Design the middle length of a robot's forearm, between a round joint behind and the wrist in front. The rear joint face is the datum; the wrist's face is 228 mm ahead of it.

- Rear neighbour: pilot Ø89.9, 4 high; six M10 threads on a 126 mm circle, at 30° and every 60°; a Ø6 pin at radius 63, at 180°. Angles are seen from the wrist, with 0° to the right and 90° at the top.
- Wrist: recess Ø76, 5 deep; four M8 threads on a 77 mm square; a Ø6 hole at radius 45, at 90°, for a pin that is pressed into this part.
- A zero-mark plate on the side, at 180° and 7 mm ahead of the datum: two M3 screws, 15 mm apart.
- Four cables twist inside by up to 195° each way. Keep at least Ø50 free.
- The cables leave no way for a key through the bore, so all screws must be reached from outside. They bear on hardened washers, Ø20 and Ø16.
- Up to 550 N m of bending at the rear joint and 98 N m of torque.
- Every kilogram here loads the shoulder and elbow drives. Dust and coolant outside. We make 300 a year.

A light, hollow shape that changes from round to square, 300 times a year, suits sand casting round a core. A356 keeps the weight down.

The body shrinks quickly from about Ø151 at the rear joint to a neck of Ø88 with a 7 mm wall. Even with the full 550 N m the neck sees 550 000 / 33 400 = 16 MPa, low for this alloy. The bore is Ø74 in the neck and Ø62 at its narrowest, so the cables twist freely.

To reach the rear screws from outside, six hollows are cast into the root. A cutter 8 mm wide then mills each seat flat from the side, leaving 14.5 mm under the washer. The front flange is 104 mm square, so its four screws stand outside the neck, with 17 mm under their seats.

A recess behind and a spigot of Ø75.9 in front centre the neighbours. Liquid gasket on both joint faces keeps dust and coolant out. The side also carries a small pad for a zero mark.

CAD program (CadQuery, mm):

```python
"""Forearm tube. X runs forward along its axis and Z up; the rear joint face, the brief's datum, is at x = 432, and the face of the wrist's fork at x = 660."""

import cadquery as cq

STOCK = 3  # machining stock on castings
SLOT_CUTTER = 8
JOINT_PLAY = 0.12  # of the pilots between the forearm's pieces
CLEAR = {8: 9, 10: 11}
M3_PITCH, M3_DRILL = 0.5, 2.5
TUBE_X = 432
FORK_X = 660
JOINT_PCD, JOINT_PILOT, JOINT_T, PILOT_H = 126, 90, 14.5, 4
NECK_R, NECK_FLANGE, NECK_FLANGE_T, NECK_BOLTS, NECK_PILOT, NECK_T = 44, 104, 24, 38.5, 76, 17
SEAT_STOCK, SEAT_W = 1.5, 8  # the seat of each flange screw is milled from the side
MARK_X = 7
MARK_R = 78
MARK_PITCH = 15
WASHER = {8: (8.4, 16, 1.6), 10: (10.5, 20, 2)}  # ISO 7089, 300 HV
DOWEL_D, DOWEL_LENGTH, NECK_DOWEL_R = 6, 16, 45
JOINT_ANGLES = range(30, 360, 60)


def spun(profile):
    """A profile of (x, radius) or (x, radius, corner radius), revolved about the X axis."""
    sketch = cq.Sketch().polygon([p[:2] for p in [*profile, profile[0]]])
    for x, r, *corner in profile:
        if corner:
            sketch = sketch.reset().vertices(cq.selectors.NearestToPointSelector((x, r, 0))).fillet(corner[0])
    return cq.Workplane("XY").placeSketch(sketch.reset()).revolve(360, (0, 0, 0), (1, 0, 0))


def around(tool, angle):
    return tool.rotate((0, 0, 0), (1, 0, 0), angle)


x0, x1 = TUBE_X, FORK_X
tube = spun([
    (x0 - STOCK, 0), (x0 - STOCK, 75.5), (x0 + 26, 73, 70), (x0 + 86, NECK_R, 40),
    (x1 - NECK_FLANGE_T - 3, NECK_R), (x1 - NECK_FLANGE_T, NECK_R + 3), (x1, NECK_R + 3), (x1, 0),
])

# Six hollows in which the flange screws lie
start, end = x0 + JOINT_T + SEAT_STOCK, x0 + 130
r, middle = 20, JOINT_PCD / 2 + 9
scoop = (
    cq.Workplane("XY")
    .moveTo(end, middle)
    .ellipseArc(50, r, 0, 90)
    .lineTo(start, middle + r)
    .lineTo(start, middle)
    .close()
    .revolve(360, (0, middle, 0), (1, middle, 0))
)
for angle in JOINT_ANGLES:
    tube = tube.cut(around(scoop, angle))

# The plain round boss and the zero-mark pad on the near rib
rib_y = 20 - 75
round_boss = (
    cq.Workplane("XZ", origin=(x0 + 25, rib_y, 0))
    .circle(25 / 2)
    .extrude(22, taper=3)
    .faces("<Y").edges().fillet(2)
)
mark_pad = (
    cq.Workplane("XZ", origin=(x0 + MARK_X, rib_y, 0))
    .placeSketch(cq.Sketch().rect(12, 26).vertices().fillet(3).reset())
    .extrude(MARK_R + rib_y, taper=1)
    .faces("<Y").edges().fillet(1.5)
)
flange = (
    cq.Workplane("YZ", origin=(x1 - NECK_FLANGE_T, 0, 0))
    .rect(NECK_FLANGE, NECK_FLANGE)
    .extrude(NECK_FLANGE_T + PILOT_H + STOCK)
    .edges("|X").fillet(18)
    .faces("<X").edges().fillet(4)
)
tube = tube.union(round_boss).union(mark_pad).union(flange)

room = spun([
    (x0 - 30, 0), (x0 - 30, 41), (x0 + 50, 41, 30), (x0 + 80, NECK_R - 7, 30),
    (x1 - 24, NECK_R - 7, 8), (x1 - 12, 31), (x1 + 35, 31), (x1 + 35, 0),
])
tube = tube.cut(room)

# The rear face: a recess for the pilot, a dowel hole, and six screw holes with milled seats
tube = tube.cut(cq.Workplane("YZ", origin=(x0, 0, 0)).rect(176, 176).extrude(-(STOCK + 3)))
recess_r, lead = JOINT_PILOT / 2, 0.8
tube = tube.cut(spun([
    (x0 + PILOT_H + 1, 0), (x0 + PILOT_H + 1, recess_r), (x0 + lead, recess_r),
    (x0, recess_r + lead), (x0 - 1, recess_r + lead), (x0 - 1, 0),
]))
tube = tube.cut(
    cq.Workplane("YZ", origin=(x0, 0, 0))
    .polarArray(JOINT_PCD / 2, 30, 360, 6)
    .circle(CLEAR[10] / 2)
    .extrude(JOINT_T + SEAT_STOCK)
)
dowel_depth = DOWEL_LENGTH / 2 + 1
joint_dowel = spun([
    (x0 - 1, 0), (x0 - 1, DOWEL_D / 2), (x0 + dowel_depth, DOWEL_D / 2), (x0 + dowel_depth + 0.182 * DOWEL_D, 0),
])
tube = tube.cut(joint_dowel.translate((0, -JOINT_PCD / 2, 0)))
across = WASHER[10][1] + 1
joint_seat = (
    cq.Workplane("ZX", origin=(x0 + JOINT_T + SEAT_W / 2, (JOINT_PCD - across) / 2, 0))
    .slot2D(across + SLOT_CUTTER, SEAT_W)
    .extrude(30)
)
for angle in JOINT_ANGLES:
    tube = tube.cut(around(joint_seat, angle))

# The fork's face, cut down round a chamfered pilot
pilot_r = (NECK_PILOT - JOINT_PLAY) / 2
tube = tube.cut(spun([
    (x1, pilot_r), (x1, 75), (x1 + PILOT_H + STOCK + 1, 75), (x1 + PILOT_H + STOCK + 1, 0),
    (x1 + PILOT_H, 0), (x1 + PILOT_H, pilot_r - 0.8), (x1 + PILOT_H - 0.8, pilot_r),
]))
tube = tube.cut(
    cq.Workplane("YZ", origin=(x1, 0, 0))
    .rarray(2 * NECK_BOLTS, 2 * NECK_BOLTS, 2, 2)
    .circle(CLEAR[8] / 2)
    .extrude(-(NECK_FLANGE_T + 1))
)
neck_dowel = spun([
    (x1 - dowel_depth - 0.182 * DOWEL_D, 0), (x1 - dowel_depth, DOWEL_D / 2), (x1 + 1, DOWEL_D / 2), (x1 + 1, 0),
])
tube = tube.cut(neck_dowel.translate((0, 0, NECK_DOWEL_R)))

# For the screws of a zero-mark plate
thread = 5
tap_end = thread + 3 * M3_PITCH
mark_hole = spun([
    (-1, 0), (-1, 3 / 2), (thread, 3 / 2), (thread, M3_DRILL / 2),
    (tap_end, M3_DRILL / 2), (tap_end + 0.364 * M3_DRILL / 2, 0),
]).rotate((0, 0, 0), (0, 0, 1), 90)
for side in (-1, 1):
    tube = tube.cut(mark_hole.translate((x0 + MARK_X, -MARK_R, side * MARK_PITCH / 2)))

# seats of the fork screws
inner, outer = NECK_BOLTS - WASHER[8][1] / 2 - 0.5, NECK_FLANGE / 2 + 2
seat_x, seat_y = x1 - NECK_T - SEAT_W / 2, (inner + outer) / 2
neck_seats = (
    cq.Workplane("XY", origin=(0, 0, inner))
    .pushPoints([(seat_x, seat_y), (seat_x, -seat_y)])
    .slot2D(outer - inner + SLOT_CUTTER, SEAT_W, 90)
    .extrude(30)
)
tube = tube.cut(neck_seats).cut(around(neck_seats, 180))

result = tube
```
